- Purpose: pushes two hinged handles apart after each squeeze.
- Datum: the hinge axis. One foot hole is at (24.3, 11.5) mm on the first handle, the other at (22, −2.6) mm on the second, each in its handle's own axes.
- The second handle lies 68.5° below the first when open and 11° when shut, so the holes are 37.8 mm apart, then 18.5 mm.
- Holes: 1.5 mm, parallel to the hinge axis, in opposite side walls of two facing grooves 6.4 mm wide. The second handle's hole is blind, 2.7 mm deep from its groove.
- Room when shut: about 12.5 mm between the groove floors, 55 mm from the hinge. There is nothing else to mount it on.
- Force: at least 1.6 N between the holes when open, to lift the handle's weight.
- Damp, gritty use; 50,000 a year.

With no arbor, the spring has to hold itself in place. It is a torsion spring with two 34.6 mm legs, each ending in a foot that enters its hole by 2.5 mm. The legs alone set where the coil floats.

Music wire of 1.3 mm enters the 1.5 mm holes. About 2.4 turns make a coil 10.1 mm across and 4.5 mm wide, which fits the 12.5 mm gap and the 6.4 mm grooves. It is formed on a wire machine, stress relieved and zinc plated, then baked at about 200 °C within four hours, as hydrogen from the plating bath can crack wire this hard under load.

Formed 15 degrees more open than it sits, it has a coil moment of about 84 N·mm with the handles open. Over a 29.3 mm reach that is 2.9 N, nearly twice the need. Closing winds the coil tighter, to 50 degrees and about 280 N·mm: 32 × 280 / (π × 1.3³) = 1,300 MPa. As only the feet hold the spring, the moment grows with the distance from the line between them: 33.6 mm to the middle of the coil when shut, but 38 mm to its far side, which adds 13%. The wire's curvature adds 12% on the inside of the coil, which makes about 1,650 MPa. That is high, but just within what this wire bears under a steady load: about 79% of its tensile strength of some 2,100 MPa, where handbooks allow about 80%. How many squeezes it lasts must be tested.

The part in CadQuery (millimetres):

```python
"""Spring, drawn as it sits with the handles open, not as formed. The origin is the middle of the coil, not the hinge axis; Z is parallel to that axis.

Each leg ends in a foot that is sprung into a hole in its groove's wall: toward -Z in the first handle (JAW), toward +Z in the second (GRIP)."""

import cadquery as cq
from math import atan2, cos, degrees, radians, sin, sqrt

OPEN = 68.5
SPRING_WIRE, COIL_R, COIL_PITCH, COILS, LEG = 1.3, 4.4, 1.35, 2, 34.6
JAW_SEAT, GRIP_SEAT, FOOT, FOOT_R = (24.3, 11.5), (22, -2.6), 4.1, 2


def turned(point, angle):
    x, y = point
    a = radians(angle)
    return cq.Vector(x * cos(a) - y * sin(a), x * sin(a) + y * cos(a), 0)


SEAT_SPAN = cq.Vector(*JAW_SEAT, 0) - turned(GRIP_SEAT, -OPEN)
REACH = sqrt(LEG**2 + COIL_R**2 - SEAT_SPAN.Length**2 / 4)
LEG_ANGLE = degrees(atan2(SEAT_SPAN.Length / 2, REACH) - atan2(COIL_R, LEG))
COIL_WRAP = COILS * 360 + 180 - 2 * LEG_ANGLE
COIL_H = COIL_PITCH * COIL_WRAP / 360

start = turned((0, COIL_R), -LEG_ANGLE) - cq.Vector(0, 0, COIL_H / 2)


def leg(side):
    """One leg with its rounded foot; side 1 runs into the coil, side -1 out of it."""
    root = cq.Vector(start.x, side * start.y, side * start.z)
    tip = cq.Vector(-REACH, side * SEAT_SPAN.Length / 2, side * start.z)
    foot = tip - cq.Vector(0, 0, side * FOOT)
    along_foot = (foot - tip).normalized() * FOOT_R
    along_leg = (root - tip).normalized() * FOOT_R
    middle = tip + (along_foot + along_leg) * (1 - sqrt(0.5))
    points = [foot, tip + along_foot, middle, tip + along_leg, root]
    if side < 0:
        points.reverse()
    return [
        cq.Edge.makeLine(points[0], points[1]),
        cq.Edge.makeThreePointArc(points[1], points[2], points[3]),
        cq.Edge.makeLine(points[3], points[4]),
    ]


coil = cq.Wire.makeHelix(COIL_PITCH, COIL_H, COIL_R, lefthand=True).moved(
    cq.Location(cq.Vector(0, 0, -COIL_H / 2), cq.Vector(0, 0, 1), 90 - LEG_ANGLE)
)
path = cq.Wire.assembleEdges(leg(1) + coil.Edges() + leg(-1))

result = (
    cq.Workplane("XY", origin=(-REACH, SEAT_SPAN.Length / 2, start.z - FOOT))
    .circle(SPRING_WIRE / 2)
    .sweep(path, transition="transformed")
)
```
